This small shaft brings the drive for a robot's tool axis from a belt pulley into the wrist's gear chamber.

Positions along the shaft in mm, from the mating gear's inner face:
- Mating gear: module 1, 20 teeth, 20°, from 0 to 6, centre distance 18.5.
- Bearing A, 6 x 13 x 5: from 8.5 to 13.5, its inner ring tight on the shaft.
- Lip seal for a 6 shaft: from 14.3 to 16.3.
- Bearing B, 6 x 13 x 5: from 17 to 22, already in its housing, so the shaft must slide through it.
- Pulley: 6 bore, from 22 to 32, with an M3 set screw at 27.5.
- Chamber: 22 across round the teeth, its floor at -0.5.
- Torque: 1.13 N m peak, both ways; up to 1,210 rpm; grease at the gear end.
- Low play matters. 400 a year.

The centre distance leaves 37 - 20 = 17 teeth. A separate gear would need a key, which adds play, so teeth and shaft are one piece.

At 1.13 N m the teeth carry 1.13 / 0.0085 = 133 N, and the flanks see about 190 × 2.5 × 0.9 × √(133 / (6 × 17) × 1.85) ≈ 660 MPa, with 0.9 for the load that neighbouring teeth share. That is close to the 750 MPa or so that 42CrMo4 bears as sold, so the teeth are induction hardened. Only the teeth are heated, and the journals are ground afterwards, true to them. The teeth are cut 0.03 mm thin and are 0.5 mm wider than the mating gear.

An 8 mm shoulder stops bearing A's inner ring. The journal there is 6.006 mm, a light press fit. From there to the end it is 5.994 mm, which slides through seal, bearing B and pulley.

A flat 0.5 mm deep takes the pulley's set screw. Torsion in the 6 mm shaft is only about 35 MPa, even at the flat.

The model, in CadQuery:

```python
"""J6 input shaft, along z. The mating gear's inner face, from which the positions are measured, is at z = 33."""

import math
import cadquery as cq


def polar(r, angle):
    return r * math.cos(math.radians(angle)), r * math.sin(math.radians(angle))


FLAT = 0.5  # depth of the flats under the pulleys' set screws
J6_BACKLASH = 0.03
PULLEY_X = 56
J6_MODULE, J6_TEETH, J6_GEAR_X, J6_GEAR_WIDTH = 1, (17, 20, 24), 33, 6  # input pinion, idler and wheel
BEARING_686 = (6, 13, 5)
SNUG = 0.003  # on the radius: a small journal is so much over (k5) or under (g5). Each bearing is pressed on one ring, by that ring, and its other ring slides
INPUT_JOURNAL = BEARING_686[0] + 2 * SNUG
INPUT_END = BEARING_686[0] - 2 * SNUG
INPUT_SHAFT = [(0, 33), (9.2, 33), (9.5, 33.3), (9.5, 39.2), (9.2, 39.5), (4, 39.5), (4, 41.5), (INPUT_JOURNAL / 2, 41.5), (INPUT_JOURNAL / 2, 46.5), (INPUT_END / 2, 47), (INPUT_END / 2, 64.6), (2.6, 65), (0, 65)]


def gear_outline(workplane, module, teeth, backlash):
    """Involute teeth of 20 degrees with rounded roots; the first stands on +x."""
    pitch = module * teeth / 2
    base, tip, root = pitch * math.cos(math.radians(20)), pitch + module, pitch - 1.25 * module

    def roll(at):
        return math.sqrt(max(at**2 / base**2 - 1, 0)) - math.acos(min(base / at, 1))

    def half(r):
        return math.degrees((math.pi * module / 4 - backlash / 2) / pitch + roll(pitch) - roll(r))

    start = root + 0.38 * module
    foot = min(half(start) + math.degrees(0.33 * module / root), 170 / teeth)
    flank = [(root, foot), (root + 0.11 * module, half(start) + 0.32 * (foot - half(start))), (start, half(start)), *((r, half(r)) for r in (pitch - 0.4 * module, pitch, pitch + 0.5 * module, tip))]
    outline = workplane.moveTo(*polar(root, -foot))
    for k in range(teeth):
        angle = 360 * k / teeth
        rising = [polar(r, angle - a) for r, a in flank]
        falling = [polar(r, angle + a) for r, a in flank[::-1]]
        outline = (
            outline.spline(rising[1:], includeCurrent=True)
            .threePointArc(polar(tip, angle), falling[0])
            .spline(falling[1:], includeCurrent=True)
            .threePointArc(polar(root, 360 * (k + 0.5) / teeth), polar(root, 360 * (k + 1) / teeth - foot))
        )
    return outline.close()


def tooth_gaps(module, teeth, start, end, backlash):
    workplane = cq.Workplane("XY", origin=(0, 0, start - 0.1)).circle(module * (teeth / 2 + 3))
    return gear_outline(workplane, module, teeth, backlash).extrude(end - start + 0.2)


shaft = cq.Workplane("XZ").polyline(INPUT_SHAFT).close().revolve(360, (0, 0, 0), (0, 1, 0))
shaft = shaft.cut(tooth_gaps(J6_MODULE, J6_TEETH[0], J6_GEAR_X, J6_GEAR_X + J6_GEAR_WIDTH + 0.5, J6_BACKLASH))

input_shaft_flat = (
    cq.Workplane("YZ")
    .workplane(offset=BEARING_686[0] / 2 - FLAT)
    .moveTo(0, (PULLEY_X + 1 + 69) / 2)
    .rect(10, 69 - (PULLEY_X + 1))
    .extrude(1)
)

result = shaft.cut(input_shaft_flat)
```
